Two upright rods of 20 mm diameter stand 78 mm apart beside a drying tank. One belongs to an electric cylinder; from the other hangs a cradle with wafers. Design the link across their tops, which end level, each with a tapped M8 hole 16 mm deep.

The cradle and its load pull with about 100 N. If the cradle jams, the cylinder can push with 450 N. At the bottom of the 250 mm stroke, a guide ends 10 mm below the rod tops. A robot's hand and its load pass 51 mm from the axis of the cradle's rod, on the side away from the cylinder. Water and alcohol vapour surround it, above open wafers; 12 are made a year.

The link is a flat bar screwed on top of both rods, so nothing reaches down toward the guide. It is 108 × 30 × 8 mm, and ends 15 mm past each rod's axis, well short of the passing hand.

Bending decides the thickness. At a 9 mm screw hole, 21 mm of width remains: 21 × 8² / 6 = 224 mm³. The normal 100 N at 78 mm gives 35 MPa. A jam at 450 N gives 157 MPa, just under the 170 MPa at which 316L may begin to yield. A 6 mm bar would see about 280 MPa and bend.

The 9 mm holes let M8 screws find both rods without forcing them out of line.

316L resists the wet vapour, and electropolishing leaves a surface that sheds no particles over the wafers. The laser cuts outline, holes and the 10 mm corner radii together.

The part in CadQuery (millimetres):

```python
"""Cradle yoke.

Its underside lies on the rod tops at z = 0. y = 0 is 177 mm from the axis of the cradle's rod, on the side away from the cylinder.
"""

import cadquery as cq

CLEAR = {3: 3.4, 4: 4.5, 5: 5.5, 6: 6.6, 8: 9, 10: 11}

LIFT_ROD_Y = -177
ACTUATOR_Y = -255
LUG_T = 8

result = (
    cq.Workplane("XY", origin=(0, (ACTUATOR_Y + LIFT_ROD_Y) / 2, 0))
    .rect(30, LIFT_ROD_Y - ACTUATOR_Y + 30)
    .extrude(LUG_T)
    .edges("|Z")
    .fillet(10)
    .cut(
        cq.Workplane("XY")
        .pushPoints([(0, ACTUATOR_Y), (0, LIFT_ROD_Y)])
        .circle(CLEAR[8] / 2)
        .extrude(LUG_T)
    )
)
```
